Each of a quadcopter's four motors needs a shaft that joins its rotating bell to the bearings and holds the propeller.

Heights are from the motor's mounting face:
- Two ball bearings, 4 mm bore, at 3 to 7 mm and 13.5 to 17.5 mm. Their inner rings are 5.6 mm outside.
- The bell's bore is 5.000 to 5.012 mm, from 19.3 to 23.5 mm. The bell must stay fast while the propeller nut is turned.
- Above it come a 7 mm thick propeller hub with a 5 mm bore and an M5 nut 10 mm high.

The propeller pulls up with 25 N at 21,500 rpm. The rotor must lift out of its bearings by hand once one fastener below is undone, and that fastener must not preload the bearings. Crashes load the shaft sideways. The aircraft flies outdoors in dry weather. We need 12,000 a year.

Removal by hand means a sliding fit in the bearings, so the journal is 3.99 mm. It must resist wear and bending, which calls for 420 stainless: turned soft, hardened on the journal, then ground. The journal and bell seat are ground in one holding so that they run true together.

Above the upper bearing a 5.2 mm step rests on the inner ring only. A 7 mm collar then carries the bell. The bell's seat is 5.019 to 5.027 mm, a press fit of 0.007 to 0.027 mm. The 5 mm upper end reaches 40.5 mm, the full height of the nut.

The foot ends 0.1 mm below the lower bearing's face and has an M2.5 hole. An end screw and washer seat on the shaft itself, so they leave 0.1 mm of float and cannot squeeze the bearings. They carry the 25 N pull, about 7 MPa in an M2.5 thread.

CAD program (FreeCAD, mm):

```python
"""Motor shaft."""

import math
import FreeCAD as App
import Part
from FreeCAD import Vector

TUBE_TOP = 17.5
LEAD_IN = 0.3
BEARING_W = 4
BEARING_ZS = (3, TUBE_TOP - BEARING_W)
SHAFT_PRESS = 0.027
BELL_UNDER_Z = 19.3
SEAT_Z = 23.5
SHAFT_D = 5
SHAFT_TOP = 40.5
JOURNAL_D, STEP_D, COLLAR_D, COLLAR_Z = 3.99, 5.2, 7, 18  # the journal slides through the bearings
END_FLOAT = 0.1  # the end screw seats on the shaft and can't preload the bearings
SHAFT_FOOT = BEARING_ZS[0] - END_FLOAT
END_THREAD = 2.5
END_CORE = 2.05
END_TAP = 5.5
END_DRILL = 7.5


def section(points):
    """A half section (radius, height) to revolve about z."""
    corners = [Vector(r, 0, z) for r, z in points]
    return Part.Face(Part.makePolygon(corners + corners[:1]))


foot, journal, seat = SHAFT_FOOT, JOURNAL_D / 2, (SHAFT_D + SHAFT_PRESS) / 2
point = END_CORE / 2 / math.tan(math.radians(59))
shaft = section([
    (END_THREAD / 2, foot), (journal - LEAD_IN, foot), (journal, foot + LEAD_IN), (journal, TUBE_TOP), (STEP_D / 2, TUBE_TOP), (STEP_D / 2, COLLAR_Z),
    (COLLAR_D / 2, COLLAR_Z), (COLLAR_D / 2, BELL_UNDER_Z), (seat, BELL_UNDER_Z), (seat, SEAT_Z - LEAD_IN), (SHAFT_D / 2, SEAT_Z),
    (SHAFT_D / 2, SHAFT_TOP - 2 * LEAD_IN), (SHAFT_D / 2 - 2 * LEAD_IN, SHAFT_TOP), (0, SHAFT_TOP),
    (0, foot + END_DRILL + point), (END_CORE / 2, foot + END_DRILL), (END_CORE / 2, foot + END_TAP), (END_THREAD / 2, foot + END_TAP),
]).revolve(Vector(0, 0, 0), Vector(0, 0, 1), 360)

result = shaft
Part.show(result)
```
